The arm of a wafer handler stands on a hollow drum with a small motor sunk into it. One piece must close the drum, hold the motor and carry the arm. Origin on the axis at the drum's rim, z up; millimetres.
- Drum: 55 across, square pocket 36.5 with corner radius 6, and on its +y side a bay for the cable, 14 wide and out to y = 24.5; M3 threads at (±22, ±8), whose screws come down through the arm.
- Motor: NEMA 14, 35.2 square, hangs in the pocket, shaft up; pilot 22, M3 threads on a 26 square, 4.5 deep.
- From the motor's face to the arm: 7.5 at most, so that the shaft reaches its pulley.
- Arm: a flat plate that lies on this part; nothing may stand proud.
- A cable passage of 7 at (0, 22).
- Load: 1 N m of tipping from the arm.
- 200 a year.

I make the cap a 55 mm disc, 2 mm thick, with a square spigot 4.5 mm deep below it. A 2 mm disc alone could not hide the heads of the motor's screws. With the spigot there are 6.5 mm, enough for counterbores 3.5 mm deep over 3 mm heads, and 3 mm of metal stays underneath.

The spigot is 36.4 mm square and fits the drum's pocket with 0.1 mm of play, so it places the motor and takes its torque. A 22.1 mm bore centres the motor on its pilot.

The four arm screws pass through 3.4 mm holes at (±22, ±8) and clamp arm, cap and drum together, so the tipping load goes through flat faces. The cable's 7 mm hole lies just outside the spigot.

It is milled from 6061 with the spigot up, then turned over for the counterbores.

The part in OpenSCAD (millimetres):

```openscad
// Column cap.

$fn = 96;
eps = 0.01;

clear_3 = 3.4;  // clearance hole
counterbore = 6;
play = 0.2;
spigot_play = 0.1;
nema14_pitch = 26;
pilot = 22;
pilot_seat = pilot + spigot_play;
column_d = 55;
z_cap = 192.5;
drum_pocket = 36.5;
drum_pocket_r = 6;
cap_spigot = 4.5;
cap_sunk = 3.5;
drum_screws = [for (x = [-22, 22], y = [-8, 8]) [x, y]];
z_arm = 194.5;
arm_lead_y = 22;
arm_lead_d = 7;

tall = z_arm - z_cap;
spigot = drum_pocket - spigot_play;
motor_screws = [for (x = [1, -1], y = [1, -1]) [x, y] * nema14_pitch / 2];

// A square block with round corners, centred on the axis.
module pad(size, z0, z1, r) {
    translate([0, 0, z0])
        linear_extrude(z1 - z0)
            offset(r)
                square(size - 2 * r, center = true);
}

// Holes down from the top face.
module drill(points, d, depth) {
    for (p = points)
        translate([p[0], p[1], tall - depth])
            cylinder(d = d, h = depth + eps);
}

difference() {
    union() {
        cylinder(d = column_d, h = tall);
        pad(spigot, -cap_spigot, eps, drum_pocket_r + play);
    }
    drill([[0, 0]], pilot_seat, tall + cap_spigot + eps);
    drill(concat(motor_screws, drum_screws), clear_3, tall + cap_spigot + eps);
    drill(motor_screws, counterbore, cap_sunk);
    drill([[0, arm_lead_y]], arm_lead_d, tall + eps);
}
```
